In a spring-applied holding brake, this plate is pushed onto a friction disc by springs and pulled back by a magnet. Angles are seen along the shaft.

- Magnet: 45 mm across, inner pole 12.5 to 24 mm in diameter, outer pole from 34.2 mm. Six springs of 20 N press from 3.8 mm holes in it, at radius 9.1 mm.
- Disc: lining 28 to 35 mm in diameter, its face 4.0 mm from the magnet's. The pull-off gap must be 0.2 mm.
- Three fixed posts, 3.94 mm thick, at radius 19.8 mm, 90°, 210° and 330°, guide the plate and hold it against turning.
- Two cable ducts, 10 x 4 mm with corners rounded to a radius of 1.9 mm, pass at radius 20.4 mm, 240° and 300°.
- Shaft: 11.8 mm. Housing bore: 46 mm.

The lining drags on this plate with 0.76 Nm. It runs dry and warm. Plan for 3,000 a year.

The plate is part of the magnet's path, so it is soft steel: S235, laser-cut, ground on both faces and blackened. At 3,000 a year a laser saves a blanking die.

The 4.0 mm space less the 0.2 mm gap gives 3.8 mm of thickness, held to 0.01 mm because it sets the gap. It is also enough for the field. At the inner pole's edge the flux crosses 2π x 12 x 3.8 = 286 mm² of plate, more than the pole's own face, about 262 mm² after the spring holes.

The outside is 45 mm, like the magnet. The bore is 12.5 mm, so the springs land on solid metal. Two notches 11 mm wide let the ducts pass with 0.5 mm of play. Their floors lie at 17.9 mm, just outside the lining.

The guide holes are drilled and reamed to 4 mm, because a laser's edge is too rough to slide on. Shared evenly, each takes 0.76 / 0.0198 / 3 = 13 N.

The model, in build123d:

```python
"""Armature."""

from math import cos, radians, sin
from build123d import *

PHASE_DUCT = 300
THERMAL_DUCT = 240
BRAKE_D = 45
BRAKE_BORE = 12.5
MOUNT_R = 19.8
NOTCH_W, NOTCH_R, NOTCH_CORNER_R = 11, 17.9, 2.5  # the ducts pass here
ARMATURE_T = 3.8
GUIDE_D = 4
SPACER_ANGLE = 90
UP = (Align.CENTER, Align.CENTER, Align.MIN)


def polar(r, angle):
    return (r * cos(radians(angle)), r * sin(radians(angle)))


def circle_of(r, count, first=0):
    return [polar(r, first + 360 * k / count) for k in range(count)]


def level(z, spots):
    return [(x, y, z) for x, y in spots]


SPACER_SPOTS = circle_of(MOUNT_R, 3, SPACER_ANGLE)
DUCTS = (PHASE_DUCT, THERMAL_DUCT)


def holes(spots, d, start, end):
    """Plain holes along z between two levels."""
    with Locations(*level(min(start, end), spots)):
        Cylinder(d / 2, abs(end - start), align=UP, mode=Mode.SUBTRACT)


def rim_notches(angles, floor_r, width, corner_r=NOTCH_CORNER_R):
    """Notches that open outward from a flat floor."""
    with BuildSketch() as notches:
        for angle in angles:
            with PolarLocations(floor_r + BRAKE_D / 4, 1, angle):
                RectangleRounded(BRAKE_D / 2, width, corner_r)
    return notches.sketch


def brake_blank(bore, thickness):
    with BuildPart() as blank:
        Cylinder(BRAKE_D / 2, thickness, align=UP)
        Hole(bore / 2)
        extrude(rim_notches(DUCTS, NOTCH_R, NOTCH_W), amount=thickness, mode=Mode.SUBTRACT)
    return blank.part


with BuildPart() as armature:
    add(brake_blank(BRAKE_BORE, ARMATURE_T))
    holes(SPACER_SPOTS, GUIDE_D, 0, ARMATURE_T)  # reamed: they slide on the spacers and take the torque

result = armature.part
```
